In each pole of a circuit breaker, an insulating resin rod drives the moving contact. We need the metal end at its bottom, which carries the contact spring and is cast into the rod.

Distances run down from the rod's lower face; the rod is 36 mm thick.

- The contact spring (made for a 16 mm rod, 31 mm outside) sits from 4 to 70 mm.
- Below it a collar with a 16 mm bore reaches to 95.5 mm and slides 4 mm up against the spring.
- An M12 threaded washer, 5 mm thick, stops the collar. It must be adjustable by 3 mm up or down, and is locked by an M12 nut 12 mm high.

The load is 2.4 kN, either way. The finished rod is screwed into the contact above, so the end must take a spanner from below. It must also be held still while the washer is set. 1,800 a year.

From the top down, each section answers one neighbour. In the resin stands an anchor 48 mm long: a 12 mm neck, then a 20 mm head. The step between them keys into the resin with 168 mm², so 2.4 kN press on it with 14 MPa. Two flats on the head, 16 mm apart, stop it from turning.

A 4 mm flange seats the spring. It is a hexagon of 30 mm, so a box spanner can screw the whole rod in before the spring goes on.

The shank is 15.9 mm for the collar's 16 mm bore and ends at 89.5 mm. From there an M12 stud runs 33 mm. With the washer in its middle setting, 6 mm of thread stay free above it, enough for 3 mm of adjustment and the relief groove. At the lowest setting, the nut ends 1 mm before two flats at the tip, where a spanner holds the rod.

C45 is turned between chuck and tailstock; hexagon and flats are milled.

The part in build123d (millimetres):

```python
"""Rod foot."""

from functools import cache
from build123d import *

CONTACT_SPRING_L = 66
COLLAR_T = 5
COLLAR_NECK = (22, 20.5)
ROD_ANCHOR, ANCHOR_FLATS, ROD_FLANGE, ROD_HEX, ROD_SHANK = (14, 48), 16, 4, 30, 16
ROD_SETTING = 6
ROD_STUD = 33
ROD_TIP = (8, 6)
ROD_SHOULDER = ROD_SETTING - ROD_FLANGE - CONTACT_SPRING_L - COLLAR_T - COLLAR_NECK[1]


def both(size):
    return (-size, size)


CUT = Mode.SUBTRACT
WAYS = {"+x": (1, 0, 0), "-x": (-1, 0, 0), "+y": (0, 1, 0), "-y": (0, -1, 0), "+z": (0, 0, 1), "-z": (0, 0, -1)}
PITCH = {4: 0.7, 5: 0.8, 6: 1, 8: 1.25, 10: 1.5, 12: 1.75, 16: 2}
RELIEF = 1.6


def across(axis, at):
    """The sketch plane square to an axis. Its two coordinates are the other axes, in the order x, y, z."""
    return {"x": Plane.YZ.offset(at), "y": Plane.XZ.offset(-at), "z": Plane.XY.offset(at)}[axis]


def outline(*corners):
    """A face through corners (u, v), or (u, v, radius) where they are rounded."""
    with BuildSketch() as face:
        with BuildLine():
            Polyline(*[corner[:2] for corner in corners], close=True)
        make_face()
        for u, v, radius in (corner for corner in corners if len(corner) == 3 and corner[2]):
            fillet(face.vertices().sort_by_distance((u, v, 0))[0], radius)
    return face.sketch


def rect(us, vs, radius=0):
    return outline((us[0], vs[0], radius), (us[1], vs[0], radius), (us[1], vs[1], radius), (us[0], vs[1], radius))


def discs(diameter, *centres):
    with BuildSketch() as face:
        with Locations(*(centres or [(0, 0)])):
            Circle(diameter / 2)
    return face.sketch


def hexagon(flats):
    with BuildSketch() as face:
        RegularPolygon(flats / 2, 6, major_radius=False)
    return face.sketch


def prism(sketch, axis, start, end, mode=Mode.ADD):
    """Extrudes a sketch along an axis, from start to end."""
    extrude(across(axis, min(start, end)) * sketch, amount=abs(end - start), dir=WAYS["+" + axis], mode=mode)


def turned(*profile, mode=Mode.ADD):
    """Revolves a profile of (radius, z) about z."""
    revolve(Plane.XZ * outline(*profile), Axis.Z, mode=mode)


def stud(d, shoulder, tip, pitch=None):
    """Profile points of a turned thread in rising order: relief groove at the shoulder, chamfer at the tip."""
    step = (pitch or PITCH[d]) * (1 if tip > shoulder else -1)
    root, start = d / 2 - 0.8 * abs(step), shoulder + RELIEF * step
    return [(root, shoulder), (root, start), (d / 2, start), (d / 2, tip - 0.8 * step), (root, tip)][::1 if tip > shoulder else -1]


def anchor(shoulder, way):
    """Profile points of a necked end that keys into resin, from its shoulder to the axis."""
    neck, end = [shoulder + way * length for length in ROD_ANCHOR]
    return [(6, shoulder), (6, neck), (10, neck), (10, end, 5), (0, end)]


def flats(size, start, end):
    """Two, so far apart, on a round piece along z."""
    for side in both(1):
        prism(rect(both(size), (start, end)), "x", side * size / 2, side * size, CUT)


@cache
def make_rod_foot():
    """Seats the contact spring; the collar slides on its shank. A box spanner on its hexagon screws the rod into the contact above,
    and the flats at its tip hold it while the washer is set. z runs up from the rod's lower face, so what lies below it is negative."""
    shank, tip = ROD_SHANK / 2 - 0.05, ROD_SHOULDER - ROD_STUD
    with BuildPart() as foot:
        turned((0, tip), *stud(12, ROD_SHOULDER, tip), (shank, ROD_SHOULDER), (shank, -ROD_FLANGE), (17, -ROD_FLANGE), (17, 0), *anchor(0, 1))
        prism(discs(2 * ROD_HEX) - hexagon(ROD_HEX), "z", -ROD_FLANGE, 0, CUT)
        flats(ANCHOR_FLATS, ROD_ANCHOR[0] / 2, ROD_ANCHOR[1])
        flats(ROD_TIP[0], tip, tip + ROD_TIP[1])
    return foot.part


result = make_rod_foot()
```
